At each end of a floor robot's curved drying beam, a free wheel rolls off posts and door frames that the end meets. It turns on an upright shoulder screw, 8 mm across and 16 mm long, whose head is 13 mm wide and 5.5 mm high; the wheel stands on the beam's flat top. The screw's axis is 16.8 mm from the beam's end face, which carries a further 3 mm of rubber seal that the wheel has to protect. The beam is 68 mm wide and the seal 67.4 mm, with the axis midway across both; the end face is turned 20.6° forward from facing straight out to the side, so its rear corner stands out farthest. Knocks of about 100 N, water, grit and detergent are normal. The maker needs 600 a year.

The seal's face is 16.8 + 3 = 19.8 mm from the axis, so even for a post that meets the end square on, the wheel must be larger than 39.6 mm. A 40 mm wheel would be too small: the 0.2 mm by which it stands proud would be lost to the 0.1 mm of play in the bore and to the flutes, and against a door frame that lies along the robot's travel the seal's rear corner reaches 19.8 × cos 20.6° + 33.7 × sin 20.6° = 30.4 mm from the axis, 10.4 mm past such a wheel. A post, or a frame met at a slant, can touch that corner from any side, and it lies √(19.8² + 33.7²) = 39.1 mm from the axis. The wheel is therefore 84 mm across: even the floor of a flute, at 42 − 1.8 = 40.2 mm, stands 1.1 mm past the corner, or 1.0 mm with the play in the bore. It overhangs the beam by 8 mm at the front and the rear, above the beam's top, where there is room for it. The seal, and the rubber blades along the beam's front and rear, end level with that top, and a flat underside would rub on them. The wheel therefore stands on a foot 32 mm across and 2 mm high: its 16 mm radius stays within the 16.8 mm to the beam's end face, and the overhang clears the rubber.

Acetal takes up little water and runs on a steel screw without a bush or grease. A 100 N knock on the 8 mm shoulder over 15.4 mm of bore is 0.8 MPa. At 600 a year it is turned from rod, so no mould is needed.

The wheel is 20 mm high, foot included, with an 8.2 mm bore. A 15 mm counterbore leaves 15.4 mm under the screw's head, so the 16 mm shoulder gives 0.6 mm of end play and the head is mostly sunk. The rims are chamfered 1.5 mm. Twelve flutes, 1.8 mm deep, are milled round the outside with a 6.35 mm cutter.

The part in build123d (millimetres):

```python
"""Guide roller."""

import math
from build123d import *

GUIDE = (84, 20)  # even the floors of its flutes stand out past the seal's corners
FOOT = (32, 2)  # width and height; it keeps the overhang off the seal and the blades
FLUTES = (12, 6.35, 1.8)


def sin(degrees):
    return math.sin(math.radians(degrees))


def cos(degrees):
    return math.cos(math.radians(degrees))


def steps(a, b, count):
    return [a + (b - a) * k / count for k in range(count + 1)]


def outline(*corners):
    """A face from corners (u, v) or (u, v, radius)."""
    face = Face(Wire.make_polygon([c[:2] for c in corners]))
    for c in corners:
        if len(c) > 2 and c[2]:
            face = face.fillet_2d(c[2], [min(face.vertices(), key=lambda v: math.dist((v.X, v.Y), c[:2]))])
    return face if face.normal_at().Z > 0 else -face


def ring(u, v, pcd, count, start=45):
    return [(u + pcd / 2 * cos(a), v + pcd / 2 * sin(a)) for a in steps(start, start + 360, count)[:-1]]


def turned(*profile):
    """A solid of revolution about z from corners (radius, z)."""
    return Solid.revolve(Plane.XZ * outline(*profile), 360, Axis.Z)


def make_blank():
    """The turned wheel, before its flutes are milled."""
    (d, high), (foot, lift), seat = GUIDE, FOOT, 15.4
    with BuildPart() as roller:
        add(turned((4.1, 0), (foot / 2, 0), (foot / 2, lift), (d / 2 - 1.5, lift), (d / 2, lift + 1.5), (d / 2, high - 1.5), (d / 2 - 1.5, high), (7.5, high), (7.5, seat), (4.1, seat)))
    return roller.part


FLUTE_SPOTS = ring(0, 0, GUIDE[0] + FLUTES[1] - 2 * FLUTES[2], FLUTES[0], 0)

with BuildPart() as roller:
    add(make_blank())
    with Locations([(*p, GUIDE[1]) for p in FLUTE_SPOTS]):
        Hole(FLUTES[1] / 2, GUIDE[1])

result = roller.part
```
